This screw closes a desk clamp by hand. It runs upward through a tapped jaw, M8 x 1.25 and 6 mm thick, and pushes a pressure plate against the desk's underside.

Taking the face that pushes as datum: a washer (bore 5.3, outside 10, 1 mm thick) lies on it, then the plate's 2.5 mm floor with a 5.3 mm hole. The plate must turn freely and stay captive under a DIN 6799 size 4 E-clip. The plate's rim, which touches the desk, is 7 mm above the datum, and nothing may reach it.

At the lower end a nylon knob, 8 mm deep, is moulded on and passes 3 N·m. The plate travels 56 mm from washer on jaw to fully closed. The knob must end within 90 mm of the desk's underside. Thrust is 1500 N. Dry rooms; 50,000 a year.

Cold heading from C10C wire suits this shape, because every diameter but the clip groove's steps down from the head. The thread is rolled, the groove cut and the screw blackened.

Travel and jaw need 56 + 6 = 62 mm of shank. I make it 66 mm, which leaves 2 mm clear after the knob has covered the last 2 mm. The knob then ends 79 mm below the desk.

The shoulder between the 8 mm thread and the 5 mm tip carries the thrust: 1500 N on about 28 mm² is 53 MPa. The tip is 5.7 mm long, so it stays 1.3 mm below the rim. Its clip groove starts 3.8 mm up, 0.3 mm above washer and plate, so the plate turns freely.

The head is a hexagon, 12 mm across flats and 4 mm thick. Its flats pass the torque to the knob, and 2 mm of plastic fits above and below it.

The model, in CadQuery:

```python
"""Clamp screw, tip up. Z = 0 is the head's upper face; the face that pushes, the brief's datum, is at Z = SCREW_L."""

import math

import cadquery as cq

SCREW_D = 8
SCREW_L = 66
SCREW_AF, SCREW_HEAD = 12, 4  # hexagon inside the knob
TIP_D = 5
TIP_L = 5.7
GROOVE_AT, GROOVE_D, GROOVE_W = 3.8, 4, 0.75  # for a DIN 6799 E-clip, pushed on from the side

screw = (
    cq.Workplane("XY")
    .polygon(6, SCREW_AF / math.cos(math.pi / 6))
    .extrude(-SCREW_HEAD)
    .faces(">Z")
    .workplane()
    .circle(SCREW_D / 2)
    .extrude(SCREW_L)
    .faces(">Z")
    .workplane()
    .circle(TIP_D / 2)
    .extrude(TIP_L)
)

groove = (
    cq.Workplane("XY", origin=(0, 0, SCREW_L + GROOVE_AT))
    .circle(TIP_D)
    .circle(GROOVE_D / 2)
    .extrude(GROOVE_W)
)

result = screw.cut(groove)
```
